A battery cassette of 11.5 kg is lowered by hand into a tug. Six guides round it must centre it, with 1.5 play a side, before it comes down level with a fixed plug beside it. The plug's top is 92.5 above the floor plate.

Datum for each guide: the floor plate's top and the guide's working face. Behind that face there are 44 mm to the nearest wall. The floor has two M5 threads, 24 apart, 22 behind the face. The welded frame may be out by 1.5 mm, and the guides are set round a gauge once it is finished.

People don't aim well: expect the cassette 10 mm off, and 150 N sideways at the guide's upper end. The coating must stand scraping. The yearly need is 480.

One bent strip does it: foot, upright and lead-in. At 480 a year, laser and press brake need no special tool.

The upright face runs to 104, so the cassette is centred about 10 before it reaches the plug. Above that the strip leans back by 12 over the next 24. With the play, this catches a cassette 13 off.

150 N at the top, 128 up, bends the foot of the upright with about 19 N m. A strip 44 wide and 4 thick sees some 160 MPa there, and up to about 220 MPa where the screw slots narrow it, still under the 235 of S235. At 3 thick it would be about 290 MPa, over the yield of S235.

The foot is 31 long and points away from the cassette, so the screws stay in reach. Its two holes are slots, 5.5 wide with 3 between end centres, which gives the 1.5 of setting either way. Zinc plating takes the scraping better than paint.

The part in FreeCAD (millimetres):

```python
"""Battery guide."""

import FreeCAD as App
import Part
from FreeCAD import Vector

CLEAR = {3: 3.4, 4: 4.5, 5: 5.5, 6: 6.6, 8: 9, 10: 11}
GUIDE_T = 4
GUIDE_W = 44
GUIDE_Z = (104, 128)
GUIDE_FLARE = 12
GUIDE_FOOT = 31
GUIDE_TRIM = 3
GUIDE_SCREWS = [(22, y) for y in (-12, 12)]


def bent(path, low, high, t, radius=None):
    """A bent strip: the path runs on one face, with the metal on its right, the side to which it bends.

    The path is in XZ; low and high are measured off that plane, along -y.
    """
    radius = radius or t
    outer = [Vector(x, -low, z) for x, z in path]
    sides = [(b - a).normalize().cross(Vector(0, -1, 0)) for a, b in zip(outer, outer[1:])]
    inner = [p + (m + n) * (t / (1 + m.dot(n))) for p, m, n in zip(outer, sides[:1] + sides, sides + sides[-1:])]
    width = Vector(0, low - high, 0)
    strip = Part.Face(Part.makePolygon(outer + inner[::-1] + outer[:1])).extrude(width)
    for corners, r in ((outer[1:-1], radius + t), (inner[1:-1], radius)):
        middles = [corner + width * 0.5 for corner in corners]
        edges = [e for e in strip.Edges if any((e.CenterOfMass - m).Length < 1e-4 for m in middles)]
        strip = strip.makeFillet(r, edges)
    return strip


def slot(x, y, separation, width, height):
    """A slot along x, centred on x, y, from z = 0 up."""
    left, right, r = x - separation / 2, x + separation / 2, width / 2
    a, b = Vector(left, y - r, 0), Vector(right, y - r, 0)
    c, d = Vector(right, y + r, 0), Vector(left, y + r, 0)
    outline = Part.Wire([
        Part.LineSegment(a, b).toShape(),
        Part.Arc(b, Vector(right + r, y, 0), c).toShape(),
        Part.LineSegment(c, d).toShape(),
        Part.Arc(d, Vector(left - r, y, 0), a).toShape(),
    ])
    return Part.Face(outline).extrude(Vector(0, 0, height))


guide = bent([(GUIDE_FOOT, 0), (0, 0), (0, GUIDE_Z[0]), (GUIDE_FLARE, GUIDE_Z[1])], -GUIDE_W / 2, GUIDE_W / 2, GUIDE_T)
for x, y in GUIDE_SCREWS:
    guide = guide.cut(slot(x, y, GUIDE_TRIM, CLEAR[5], GUIDE_T))

result = guide
Part.show(result)
```
